Two 12 x 24 x 6 mm ball bearings carry a swinging bar on an 11.98 mm post, and this ring keeps their inner rings 4 mm apart. An M5 screw clamps the post with up to 5 kN. The post's top stands 0.05 mm above the upper inner ring, so the screw's washer rests on the post and leaves the bearings and the ring that much end play. Between the bearings the bar's bore narrows to 21 mm. The inner rings are 15.8 mm across at their faces; the outer rings turn and must not be touched. The bearings are fitted to the bar before the post goes in, so the ring must stay roughly central by itself until then. It works inside a closed body. Four a year.

The post takes the clamping force, and the ring only what end load the bar passes on. But with bearings of full width, a ring over 4.05 mm long would be clamped instead, so it is turned from stainless 303 with square end faces. It is 4 mm long, with a 12.05 mm bore that slides on the post. The outside is 15 mm, within the inner rings' faces. After 0.3 mm chamfers the contact area is 37 mm², and the screw's full 5 kN would then give about 135 MPa.

A plain ring would drop to one side of the 21 mm bore and block the post. A collar round the middle prevents that. At 20.6 mm across it has 0.2 mm of play all round, and the post's tip can find the bore. The collar is only 2 mm wide, so it stays 1 mm clear of both outer rings as they turn.

CAD program (build123d, mm):

```python
"""Bar spacer."""

from build123d import *

COLLAR_PLAY, COLLAR_W = 0.4, 2  # a collar centres each spacer in its bore until the shaft comes
BAR_LIP_D = 21
BAR_SPACER = (12.05, 15, 4)
UP = (Align.CENTER, Align.CENTER, Align.MIN)
SPACER_EDGE = 0.3
size = BAR_SPACER
housing = BAR_LIP_D

bore, outside, length = size
with BuildPart() as spacer:
    Cylinder(outside / 2, length, align=UP)
    Cylinder(bore / 2, length, align=UP, mode=Mode.SUBTRACT)
    chamfer(spacer.edges().filter_by(GeomType.CIRCLE), SPACER_EDGE)
    with BuildSketch(Plane.XY.offset(length / 2)):
        Circle((housing - COLLAR_PLAY) / 2)
        Circle(outside / 2, mode=Mode.SUBTRACT)
    extrude(amount=COLLAR_W / 2, both=True)

result = spacer.part
```
